Two underwater camera housings, one of steel and one of aluminium, are closed at the rear by the same lid. It also carries the camera inside.

- Housing mouth: 74 mm land, 7 mm long, then an M72 x 1 thread to 17 mm deep. The end faces are 78 and 80 mm across.
- Outside, on the axis: a cable fitting, 7/16-20 UNF, 16 mm hexagon, sealing on a flat face.
- Inside: a bracket's foot with two M3 screws, 16 mm apart on a line 12 mm off the axis.
- The housing is insulated from the vehicle's anodes and needs its own: a zinc button, 18 x 8 mm, for an M4 screw.
- 50 bar outside.
- Opened for service by hand tools, without marking the seal. 40 a year.

I turn the lid from 6061 and black anodise it: a 78 x 6 mm flange on a solid spigot 16 mm long. The spigot has an O-ring groove in its land, then the thread. Being solid, it is a 22 mm thick plate, and 50 bar bends it by only about 18 MPa, perhaps double at the port.

The sea pushes it in with 5 x π/4 x 74² = 21.5 kN. On the steel housing, after chamfers, the flange rests on about 310 mm², so the contact sees 69 MPa, which 6061 takes.

The port is on the axis, so the cable fitting has a flat all round it. Two 6 mm holes at 28 mm radius take a pin spanner and keep tools away from the rim. The zinc button sits at 26 mm radius, clear of the hexagon; it is there to protect the aluminium, which would otherwise suffer beside steel. But anodising insulates: with the lid coated all over, the zinc would protect nothing. So I mask the button's 18 mm seat, its M4 thread and the M72 thread before the lid is anodised. The M72 thread stays dry behind the O-ring. The aluminium housing's thread must be bare too: I ask its designer to mask it, from 7 to 17 mm deep, before that housing is anodised. Lid and housing threads are greased against seizing. The button's thread and the bracket's are blind, so they open no leak path.

CAD program (CadQuery, mm):

```python
"""Camera lid. Turned home by a pin spanner. Each camera is cut off from the vehicle's anodes, and has its own on the lid."""

import cadquery as cq

SIDES = (1, -1)
COARSE = {3: 0.5, 4: 0.7, 5: 0.8, 6: 1, 8: 1.25}
SLIP = 0.05
SPIGOT_L = 16
PORT_D = 11.11
PORT_PITCH = 1.27
PORT_DEPTH = 12.5
BRIGHT_D = 78
CAMERA_LAND = 74
CAMERA_THREAD = 72
LID_T = 6
BUTTON_R = 26
SPANNER_R = 28


def core(d, pitch):
    """The diameter of the drill under a tap."""
    return round((d - pitch) * 20) / 20


def tapped(body, d, depth):
    """Blind tapped holes at the points on the stack, with the drill two pitches deeper than the thread."""
    return body.cboreHole(core(d, COARSE[d]), d, depth, depth + 2 * COARSE[d])


def groove(r, z, cord):
    """Corners of an O-ring groove about z, in a land of radius r: 20% squeeze, three quarters full."""
    half, floor = {1.5: 1.05, 2: 1.35, 3: 1.85}[cord], r + SLIP / 2 - 0.8 * cord
    return [(r, z + half), (floor, z + half), (floor, z - half), (r, z - half)]


def spigot(land, thread):
    """Corners of a sealed screw-in spigot with a pitch of 1, from its shoulder at z = 0 down to its end."""
    r, root, crest = (land - SLIP) / 2, thread / 2 - 0.75, thread / 2
    return [
        (r, 0),
        *groove(r, -3.35, 2),
        (r, -6.5),
        (root, -6.5),
        (root, -9),
        (crest - 0.6, -9),
        (crest, -9.6),
        (crest, -SPIGOT_L + 0.7),
        (crest - 0.7, -SPIGOT_L),
    ]


SLED_SCREWS = [(12, 8 * s) for s in SIDES]

part = (
    cq.Workplane("XZ")
    .polyline([
        (0, LID_T),
        (BRIGHT_D / 2 - 1.5, LID_T),
        (BRIGHT_D / 2, LID_T - 1.5),
        (BRIGHT_D / 2, 0),
        *spigot(CAMERA_LAND, CAMERA_THREAD),
        (0, -SPIGOT_L),
    ])
    .close()
    .revolve(360, (0, 0, 0), (0, 1, 0))
)

# A bulkhead's port, and the wires' way behind it
part = part.faces(">Z").workplane(origin=(0, 0, 0)).cboreHole(core(PORT_D, PORT_PITCH), PORT_D, PORT_DEPTH)

part = tapped(part.faces("<Z").workplane(origin=(0, 0, 0)).pushPoints(SLED_SCREWS), 3, 6.5)

# this thread, the button's 18 mm seat and the M72 thread are masked before anodising
part = tapped(part.faces(">Z").workplane(origin=(0, 0, 0)).pushPoints([(-BUTTON_R, 0)]), 4, 9.5)

part = (
    part.faces(">Z")
    .workplane(origin=(0, 0, 0))
    .pushPoints([(0, s * SPANNER_R) for s in SIDES])
    .hole(6, 6)
)

result = part
```
